When a robot's base axis overruns, this piece, which hangs under the turning link, strikes a fixed stop. The link has a pocket for it, centred 222 mm from the axis: 56 mm radially, 80.4 mm across and 5 mm deep, with four M8 threads on 24 × 58 mm. The fixed stop stands on the opposite side at zero and carries two 20 mm rubber buffers on each flank, at 211.5 and 232.5 mm radius and 26 mm below the pocket's floor. Their faces are flat, parallel to the stop's own radial centre line and 19 mm either side of it. They must be met squarely after 172.5° of turn either way, with 2,780 N·m. The stop's top passes 16 mm below the pocket's floor, and its foot 38 mm below. One goes on each of 1,000 robots a year.

The torque at 222 mm radius makes 12.5 kN across the piece. I don't leave that to friction under the screws, so the 80 mm foot fills the pocket and its end wall takes the thrust: 12,500 / (44 × 5) = 57 MPa. Four M8 screws, sunk into the foot, only hold it in.

At contact the dog stands 7.5° short of the stop's centre line. Parallel flanks would hit the buffers on an edge, so each flank leans 7.5°. The web grows from 14 mm at its inner end to 26 mm at its outer end.

The foot is 14 mm thick and the whole piece 36 mm high, which leaves 2 mm over the stop's top and 2 mm over its foot. The buffers push 12 mm beyond the foot, so the web's root sees about 150 N·m. The inner buffer's half of that falls on the thinner 22 mm of the web, 17 mm thick on average: 75,000 / (22 × 17² / 6) = some 70 MPa.

That is easy for S235. I saw it from flat bar, mill the T and the counterbores, and blacken it.

The model, in FreeCAD:

```python
"""J1 dog, drawn upside down: z = 0 is the face that lies on the pocket's floor, and +z points down. +x points away from the robot's axis, which is at x = -222."""

import math
import FreeCAD as App
import Part
from FreeCAD import Vector

RANGE = {"J1": (-170, 170), "J2": (-100, 155), "J3": (-160, 86), "J4": (-200, 200), "J5": (-135, 135), "J6": (-360, 360)}
CLEAR = {3: 3.4, 4: 4.5, 5: 5.5, 6: 6.6, 8: 9, 10: 11, 12: 13.5, 16: 18}


def corners(a, b):
    return tuple((i * a / 2, j * b / 2) for i, j in ((1, 1), (-1, 1), (-1, -1), (1, -1)))


def cleared(z, spots, size, depth, sink):
    """Cutters for counterbored clearance holes that go down from height z; sink: diameter, depth."""
    cuts = []
    for x, y in spots:
        hole = Part.makeCylinder(CLEAR[size] / 2, depth, Vector(x, y, z - depth))
        bore = Part.makeCylinder(sink[0] / 2, sink[1], Vector(x, y, z - sink[1]))
        cuts.append(hole.fuse(bore))
    return cuts


OVERRUN = 2.5  # degrees from the end of the controller's range to the face of the buffers
BUFFER_H = 10
J1_STOP, J1_STOP_X = (44, 80, 36), -222  # the blocks that stop and dog are milled from
J1_STOP_FOOT = 14
J1_STOP_WEB = 18
J1_STOP_SCREWS = corners(24, 58)
J1_STOP_HOLES = cleared(J1_STOP_FOOT, J1_STOP_SCREWS, 8, J1_STOP_FOOT, (14, 8))


def dog_half(x):
    """Half the width of the dog's web, whose flanks lie flat on the buffers when J1 has overrun."""
    lean = math.radians(180 - RANGE["J1"][1] - OVERRUN)
    return ((x - J1_STOP_X) * math.sin(lean) - J1_STOP_WEB / 2 - BUFFER_H) / math.cos(lean)


STOP_ENDS = (-J1_STOP[0] / 2, J1_STOP[0] / 2)
DOG_FLANK = [(x, dog_half(x)) for x in STOP_ENDS]


def tee_block(flank, holes):
    length, width, height = J1_STOP
    foot = Part.makeBox(length, width, J1_STOP_FOOT, Vector(-length / 2, -width / 2, 0))
    points = [Vector(x, -y, 0) for x, y in flank] + [Vector(x, y, 0) for x, y in flank[::-1]]
    web = Part.Face(Part.makePolygon(points + points[:1])).extrude(Vector(0, 0, height))
    return foot.fuse(web).removeSplitter().cut(holes)


result = tee_block(DOG_FLANK, J1_STOP_HOLES)
Part.show(result)
```
